The hinge bracket of a vacuum oven's door is too weak by itself when somebody overtightens the door's clamp. This part reinforces it from behind, between bracket and cabinet. Heights count from the bracket's middle.

- Bracket: S355 flat bar, 25.4 mm wide and 7.94 mm thick, bent to a U. Its back is flat from -142.5 to +142.5 mm.
- Two M8 bolts at ±93 mm pass through both parts into the cabinet. The bracket's holes are 9 mm, and their play is used for levelling.
- Load: each of the bracket's ears, at ±158.5 mm, is pulled straight away from the cabinet with 1,250 N.
- Stress in either part: at most 235 MPa.
- Space behind the bracket: up to 6 mm. Nothing may stand out beside the bracket's edges.
- The part must lie flat on the painted cabinet, in indoor air.
- 400 a year.

Each ear bends the bracket by 1250 × (158.5 - 93) = 82 N·m at its bolt. Through the 9 mm hole, 16.4 mm of width remains, and the bracket alone would reach 82,000 × 6 / (16.4 × 7.94²) = 476 MPa. That is beyond its yield point of 355.

A strip 4.76 mm thick brings the pair to 12.7 mm. If they bend as one bar, the stress falls to 82,000 × 6 / (16.4 × 12.7²) = 186 MPa. Two loose strips wouldn't share the load that way, so I weld this one to the bracket along both edges. S355 suits the weld and matches the bracket.

Between the bolts the bending doesn't fall, so the strip runs through in one piece. At 280 mm it fills nearly all of the flat back but stays off the bends. Past its ends the bracket carries only 1250 × 18.5 = 23 N·m, or 87 MPa.

It is sawn from 25.4 mm flat bar, chamfered 2 mm × 45° along both long edges on the side toward the bracket, and drilled 9 mm at both bolts.

The chamfers are the weld's groove. The strip's edges lie level with the bracket's, so if they were square, dressing the bead flush would grind most of it away. Without the weld each part bends for itself, and the bracket would reach 82,000 × 6 × 7.94 / (16.4 × (7.94³ + 4.76³)) = 392 MPa.

The chamfers take 4 mm² from the pair's section at the bolt, near its neutral line. That leaves a second moment of area of 2,778 mm⁴, with the strip's far face 6.39 mm from the line. So the 186 MPa becomes 82,000 × 6.39 / 2,778 = 189 MPa, still below 235.

At the bolt the strip carries 121 MPa on average over the 74 mm² that hole and chamfers leave, so 121 × 74 = 8,950 N must pass through the weld between each bolt and the strip's end. A 30 mm stitch there on each edge, with 1.5 mm of throat, takes it at 8,950 / (2 × 30 × 1.5) = 99 MPa in shear.

The model, in build123d:

```python
"""Bracket doubler. Stitch-welded to the bracket in its chamfers, on both edges at each end, and dressed flush: the clamp's pull bends the two as one bar."""

from build123d import *

CLEAR = {3: 3.4, 4: 4.5, 5: 5.5, 6: 6.6, 8: 9}  # clearance holes
BAR_W = 25.4
BRACKET_BOLT_UP = (-93, 93)
DOUBLER_L, DOUBLER_T = 280, 4.76  # behind the bracket
WELD_GROOVE = 2  # chamfer that keeps the weld's throat when the bead is dressed flush
UP = (Align.CENTER, Align.CENTER, Align.MIN)

with BuildPart() as doubler:
    Box(BAR_W, DOUBLER_L, DOUBLER_T, align=UP)
    chamfer(doubler.edges().filter_by(Axis.Y).group_by(Axis.Z)[-1], WELD_GROOVE)  # toward the bracket
    with Locations(*[(0, up) for up in BRACKET_BOLT_UP]):
        Hole(CLEAR[8] / 2)

result = doubler.part
```
